In a wind turbine's slip-ring unit, the top ring must be connected to a lead that comes up the mast. This conductor does it and carries 28 A continuously. Datum: the yaw axis and the middle of the top ring.

- Top ring: 24 mm bore, 10 mm wide. A keyway 6.1 mm wide runs through it, with its floor 12.2 mm from the axis; the conductor is fixed in there.
- Two more rings with the same bore lie below, middles at -13 and -26. It must pass inside them with at least 1.5 mm for insulation.
- Plastic is moulded round all this down to -62.5.
- Below, a 10 mm² lead with a 4.2 mm core is joined on, its axis 5.9 mm from the yaw axis. The joint must fit a round cell 9.4 mm across, centred 6.6 mm from the yaw axis, from -62.6 to -77.
- 3,000 a year.

A flat strip suits both joints: it lies against the keyway's floor at the top and gives the lead a flat face at the bottom. It is stamped and bent from ETP copper, which conducts well and takes both braze and solder.

The section is 6 × 1.5 = 9 mm², so 28 A makes 3.1 A/mm². Over 79 mm that is about 0.15 milliohm and 0.12 W.

A straight strip would touch the lower rings, since its outer face lies at 12.2 mm and their bores at 12. A 45° jog brings the leg in to 9.5 mm. Its corners then pass the rings with 2.0 mm to spare. The bends have an inside radius of 1.5 mm, equal to the thickness.

The leg ends at -73. That leaves 10.5 mm outside the plastic for a lap joint along its inner face, and 4 mm to the floor of the cell.

CAD program (FreeCAD, mm):

```python
"""Plus tag."""

import math
import FreeCAD as App
import Part
from FreeCAD import Vector

RING_WIDTH = 10
RING_Z = (-19, -32, -45)  # plus, minus, earth
RING_KEYWAY = (6.1, 12.2)  # seat of the tag: wide, from the axis
TAG_WIDTH = 6
TAG_T = 1.5
TAG_FOOT = 7.5
TAG_R = 9.5  # outside of its leg
TAG_JOG = 45
TAG_BEND = 1.5
TAG_TIP = -92


def outline(points, y=0):
    """A closed face across y through (x, z) or (x, z, corner radius)."""
    corners = [Vector(p[0], y, p[1]) for p in points]
    bends = []
    for i, p in enumerate(points):
        corner = corners[i]
        if len(p) > 2 and p[2]:
            back = (corners[i - 1] - corner).normalize()
            ahead = (corners[(i + 1) % len(corners)] - corner).normalize()
            half = back.getAngle(ahead) / 2
            reach = p[2] / math.tan(half)
            middle = corner + (back + ahead).normalize() * (p[2] / math.sin(half) - p[2])
            bends.append((corner + back * reach, middle, corner + ahead * reach))
        else:
            bends.append((corner, None, corner))
    edges = []
    for (start, middle, end), following in zip(bends, bends[1:] + bends[:1]):
        if middle is not None:
            edges.append(Part.Arc(start, middle, end).toShape())
        edges.append(Part.LineSegment(end, following[0]).toShape())
    return Part.Face(Part.Wire(edges))


ring_z = RING_Z[0]

seat, top, tip, slope = RING_KEYWAY[1], RING_WIDTH / 2, TAG_TIP - ring_z, math.radians(TAG_JOG)
knee, shift = top - TAG_FOOT, TAG_T * math.tan(slope / 2)
heel, wide = knee - (seat - TAG_R) / math.tan(slope), TAG_BEND + TAG_T
tag = outline([(seat, top), (seat, knee, wide), (TAG_R, heel, TAG_BEND), (TAG_R, tip), (TAG_R - TAG_T, tip),
               (TAG_R - TAG_T, heel + shift, wide), (seat - TAG_T, knee + shift, TAG_BEND), (seat - TAG_T, top)],
              -TAG_WIDTH / 2).extrude(Vector(0, TAG_WIDTH, 0))

result = tag
Part.show(result)
```
